A lidar sits in the middle of our robot's roof, and this piece carries it between two steel bulkheads. It also supports the seams of the plastic roof. Datum: the robot's middle, at the height of the bulkheads' top flanges.

The flanges reach from 120 to 160 mm ahead and behind, 125 mm to either side. They have M6 threads at ±100, ±146 mm and 4 mm dowels at (84, −146) and (−84, 146). The lidar weighs 0.8 kg. Its base is 106 mm square and 44 mm high, with M5 threads at ±42, ±42 mm underneath and two 4.1 mm locating holes at ±42, 0. The roof's underside is 51 mm up.

Rubber pads under the roof seams need support at 49 mm, with M4 screws at ±55, ±121 and ±55, ±145. Someone may lean on a seam with 100 N. The lidar must return to its setting after service. 100 a year.

Two heights are needed: low in the middle, because the lidar's base leaves only 7 mm below the roof, and 49 mm up at the seams. One 3 mm sheet of 5052 with four bends gives both, with no separate brackets.

The flat lies on the bulkheads and carries the lidar, whose base ends 4 mm below the roof. At each end its middle part, 140 mm wide, is bent up and then outward into a shelf at 49 mm. It holds blind nuts for the seam screws. What remains beside it are four legs, 38 mm wide, which reach the M6 threads, and the screws stay open to a key from above. Relief slots separate legs and bends.

At 100 N on the outer screws the shelf's root sees 100 × 50/210 = 24 MPa. The legs are weaker: from the M6 screws to the slots' ends is 59 mm, so the two at that end see up to 100 × 59/(2 × 57) = 52 MPa. With all 100 N on one seam screw, the nearer leg takes 78% of it and sees 80 MPa. 5052-H32 yields at 130 MPa or more, so both hold.

For repeatable setting, 4.1 mm holes drop over the bulkheads' dowels, and two tight 4 mm holes hold dowels for the lidar. Both sets are made in a jig.

CAD program (CadQuery, mm):

```python
"""Roof bridge. Carries the lidar, and on two raised flanges the roof seams of the covers."""

import cadquery as cq

ROOF_Z = 394
WALL = 3
TOP_SEAM_Y = 133
SCREW_PAIR, ROOF_SCREW_X = 24, 55
PAD_T = 2
STEEL_T = 3
BULKHEAD_TOP = 340
BULKHEAD_FLANGE = (125, 160)
BRIDGE_HALF, BRIDGE_WEB, BRIDGE_BOLT, BRIDGE_DOWEL_X = 112, (70, 97), (100, 146), 84
LOCATOR, LOCATOR_PLAY = (4, 8), 0.1  # dowels for the roof bridge and the lidar, which keeps its setting when it is changed
LIDAR_BOLTS = 84
RIVET_NUT = (6, 8.7, 4.5, 4.7)
CLEAR = {3: 3.4, 4: 4.5, 5: 5.5, 6: 6.6, 8: 9}
SIDES = (1, -1)  # left, right
CORNERS = [(1, -1), (-1, -1), (1, 1), (-1, 1)]


def four(x, y):
    return [(sx * x, sy * y) for sx, sy in CORNERS]


def both(x, y):
    return [(side * x, y) for side in SIDES]


BRIDGE_DOWELS, LIDAR_DOWELS = [(-end * BRIDGE_DOWEL_X, end * BRIDGE_BOLT[1]) for end in (-1, 1)], both(LIDAR_BOLTS / 2, 0)

t, (half, web_y), reach = STEEL_T, BRIDGE_WEB, BULKHEAD_FLANGE[1]
edge, rise = web_y - 2 * t, ROOF_Z - WALL - PAD_T - BULKHEAD_TOP - 4 * t
length = TOP_SEAM_Y + SCREW_PAIR / 2 + 2 * RIVET_NUT[0] - web_y - t

relief = (
    cq.Workplane("XY")
    .pushPoints(four(half + 2, reach))
    .rect(4, 2 * (reach - edge + 4))
    .extrude(t)
    .edges("|Z")
    .fillet(1.9)
)
shelf = (
    cq.Workplane("XY")
    .rect(2 * BRIDGE_HALF, 2 * reach)
    .extrude(t)
    .edges("|Z")
    .fillet(6)
    .cut(
        cq.Workplane("XY")
        .pushPoints([(0, reach), (0, -reach)])
        .rect(2 * (half + 1), 2 * (reach - edge))
        .extrude(t)
    )
    .cut(relief)
)
for places, d in (
    (four(*BRIDGE_BOLT), CLEAR[6]),
    (four(LIDAR_BOLTS / 2, LIDAR_BOLTS / 2), CLEAR[5]),
    (BRIDGE_DOWELS, LOCATOR[0] + LOCATOR_PLAY),
    (LIDAR_DOWELS, LOCATOR[0]),
):
    shelf = shelf.cut(cq.Workplane("XY").pushPoints(places).circle(d / 2).extrude(t))

# web and flange, bent from the shelf; the profile starts 1 mm inside it
flange = (
    cq.Workplane("YZ")
    .moveTo(edge - 1, 0)
    .hLine(1)
    .tangentArcPoint((2 * t, 2 * t))
    .vLine(rise)
    .tangentArcPoint((t, t))
    .hLine(length)
    .vLine(t)
    .hLine(-length)
    .tangentArcPoint((-2 * t, -2 * t))
    .vLine(-rise)
    .tangentArcPoint((-t, -t))
    .hLine(-1)
    .close()
    .extrude(half, both=True)
    .faces(">Y")
    .edges("|Z")
    .fillet(4)
)

# for the rivet nuts under the covers' screws
flange = (
    flange.faces(">Z")
    .workplane(origin=(0, 0, 0))
    .pushPoints(both(ROOF_SCREW_X, TOP_SEAM_Y - SCREW_PAIR / 2) + both(ROOF_SCREW_X, TOP_SEAM_Y + SCREW_PAIR / 2))
    .hole(RIVET_NUT[0], 2 * t)
)

result = shelf.union(flange).union(flange.mirror("XZ"))
```
